A quadcopter holds its height with a pressure sensor, 2.0 x 2.5 mm and 0.95 high on its board, whose 0.25 mm port lies in the top face, 0.8 from the centre along the long side. This part keeps rotor wash and light off the port while slow changes of air pressure still reach it; above the sensor there is room for 5.5 x 5.5 mm and 3.5 mm of height, the air is dry at 5 to 35 °C, no load acts on it, and 200,000 are needed a year.

Pressure has to get through and gusts must not, which calls for open-cell foam; closed cells would seal the port. A pad of 4.5 x 4.5 x 2.0 is blanked from sheet on a steel-rule die.

It overhangs the sensor by 1.0 at the ends and 1.25 at the sides. The port is then 1.45 from the nearest edge, and air has to filter through the foam to reach it. Being square, the pad can be laid on either way round. Its corners have a radius of 0.5.

The 2.0 thickness leaves 1.5 free above it, so the lid never presses the pad onto the port. A dot of glue on the sensor's top, beside the port, holds it.

CAD program (CadQuery, mm):

```python
"""Barometer foam."""

import cadquery as cq

FOAM_CORNER = 0.5
FOAM_W = 4.5
FOAM_T = 2.0
width = FOAM_W
length = FOAM_W
thickness = FOAM_T

pad = (
    cq.Workplane("XY")
    .rect(width, length)
    .extrude(thickness)
    .edges("|Z")
    .fillet(FOAM_CORNER)
)

result = pad
```
